Guests of a restaurant see a 0.5 kg screen in the front of a serving robot's dress, and this part holds it on the steel tube behind, whose front face is 101 mm behind the face of the screen's box and has two M4 threads, 22 mm above and below the screen's centre. The screen sits in an open-backed plastic box, 184 mm wide between its side walls at the front and 184.8 mm at its back edge, 50 mm behind the face, with 4.5 mm holes in those walls 18 mm behind the face and 20 mm above and below centre; the screen's own flange ends 13 mm behind the face and should be backed there. The part goes in from the front through an opening of 192 x 132 mm, leaves the lead room to pass, and is needed 200 times a year.

A channel does the whole job. Its web lies on the tube, and its two sides reach forward inside the box. It is laser-cut from 2 mm S235, folded twice and zinc plated.

Over its sides it measures 184.1 mm. The box widens slightly toward the back, so it slides on closely and the side screws draw nothing out of shape. The sides run 88 mm forward and end 13 mm behind the face, where their tips back the screen's flange.

Four M4 threads in the sides meet the box's holes, so the screen comes off from outside without touching the web. Two 4.5 mm holes in the web, 44 mm apart, take the screws into the tube. The channel is 60 mm high, passes the opening easily, and is open above and below for the lead.

CAD program (build123d, mm):

```python
"""Front screen bracket. The origin is the middle of the face of the screen's box, here called the bezel; z points forward out of the face, and y up."""

import math
from build123d import *

WALL = 3  # of the bezel
SHEET_T = 2  # the bracket's sheet; bent at an inner radius of one thickness
BEZEL_W = 190
BEZEL_DRAFT = 0.5
SCREEN_BOSS_H = 8
SCREEN_FLANGE = 2
SEAT_DEPTH = WALL + SCREEN_BOSS_H + SCREEN_FLANGE  # behind the bezel's face: the screen's flange bears on the tips of its bracket
MOUNT_W, MOUNT_H, MOUNT_SCREW = BEZEL_W - 2 * WALL + 0.1, 60, 22  # the bracket lies inside the bezel's walls; its two screws in the frame
SIDE_SCREW_DEPTH, SIDE_SCREW_Y = 18, 20  # through the bezel's sides, where they stand proud of the dress
FRONT_SCREEN_Y = -116
CLEAR = {3: 3.4, 4: 4.5, 5: 5.5, 6: 6.6, 8: 9}  # clearance holes, ISO 273 medium
TUBE = 30
SIDE_X = BEZEL_W / 2 + (SIDE_SCREW_DEPTH + 4) * math.tan(math.radians(BEZEL_DRAFT))  # where the heads bear
SIDE_SCREWS = [Pos(x * SIDE_X, y * SIDE_SCREW_Y, -SIDE_SCREW_DEPTH) * Rot(0, x * 90, 0) for x in (1, -1) for y in (-1, 1)]
MOUNT_SCREWS = [(0, y * MOUNT_SCREW) for y in (-1, 1)]
FRONT_REACH = -FRONT_SCREEN_Y - TUBE / 2


def folded(points, thickness):
    """The section of a folded sheet, from the corners of its middle line; the inner radius is one thickness."""
    with BuildSketch() as section:
        with BuildLine():
            FilletPolyline(*points, radius=1.5 * thickness)
        trace(line_width=thickness)
    return section.sketch


reach = FRONT_REACH
holes = ()

x, z = (MOUNT_W - SHEET_T) / 2, SHEET_T / 2 - reach
with BuildPart() as bracket:
    with BuildSketch(Plane.XZ):
        add(folded([(-x, -SEAT_DEPTH), (-x, z), (x, z), (x, -SEAT_DEPTH)], SHEET_T))
    extrude(amount=MOUNT_H / 2, both=True)
    with Locations(*SIDE_SCREWS):  # M4
        Cylinder(4 / 2, 4 * WALL, mode=Mode.SUBTRACT)
    with BuildSketch(Plane.XY.offset(-reach)):
        with Locations(*MOUNT_SCREWS):
            Circle(CLEAR[4] / 2)
        for place in holes:  # M3
            with Locations(place):
                Circle(3 / 2)
    extrude(amount=SHEET_T, mode=Mode.SUBTRACT)

result = bracket.part
```
